- Brings the light of a status lamp on a circuit board up to the top of a small quadcopter's body.
- Datum: the board's top face, z = 0.
- Body shell above: inner face at z 4.3, outer face at z 5.8, with a round-ended slot of 8.2 x 1.4 mm.
- The shell lies upside down in assembly. This part is dropped in first, and the board is then screwed down behind it.
- It must not fall out or rattle far in flight, and must not be pushed through by a thumb.
- The top should end level with the shell.
- 200,000 a year.

Shell and board already close on the part from both sides, so it can be trapped between them without glue or a screw. It is injection moulded in polycarbonate, which passes light and stands a thumb's push.

- **Light bar.** 8 x 1.2 mm, with 0.1 mm of play all round in the slot. It tapers 1° for the mould and ends flush at z 5.8.
- **Flange.** 9.6 x 2.8 mm and 1 mm thick. It is larger than the slot, so the window cannot leave outward.
- **Legs.** Two 1.3 mm posts, 7.4 mm apart, stand on the board, one at each end, and leave the middle open for the light.

The flange's top lies at z 4.15, 0.15 mm under the shell. That play ensures that the board seats on its own screw posts and not on the window.

The part in CadQuery (millimetres):

```python
"""Status window. Heights here count from 4.2 mm below the board's top face, which lies at BOARD_TOP."""

import math
import cadquery as cq

WALL = 1.0
CROWN_WALL = 1.5  # the painted crown is stiff without ribs, which would sink it
CROWN = 10
WINDOW_L = 8
WINDOW_W = 1.2
WINDOW_Z = CROWN - CROWN_WALL - 0.15  # top of its flange
BOARD_T = 1.0
BOARD_Z = 3.2
BOARD_TOP = BOARD_Z + BOARD_T


def slope(degrees):
    return math.tan(math.radians(degrees))


def peg(d, free, root, draft=1.0):
    """A round post or pin, d across at its free end and thicker toward its root."""
    return cq.Workplane(
        obj=cq.Solid.makeCone(
            d / 2,
            d / 2 + abs(root - free) * slope(draft),
            abs(root - free),
            cq.Vector(0, 0, free),
            cq.Vector(0, 0, root - free),
        )
    )


window = (
    cq.Workplane("XY", origin=(0, 0, WINDOW_Z))
    .slot2D(WINDOW_L, WINDOW_W, 90)
    .extrude(CROWN - WINDOW_Z, taper=1)
)

# flange and the legs that stand on the board
flange = (
    cq.Workplane("XY", origin=(0, 0, WINDOW_Z))
    .rect(WINDOW_W + 1.6, WINDOW_L + 1.6)
    .extrude(-WALL)
    .edges("|Z")
    .fillet(0.8)
)
window = window.union(flange)

leg = peg(1.3, BOARD_TOP, WINDOW_Z - WALL)
for y in (-(WINDOW_L - 0.6) / 2, (WINDOW_L - 0.6) / 2):
    window = window.union(leg.translate((0, y, 0)))

result = window
```
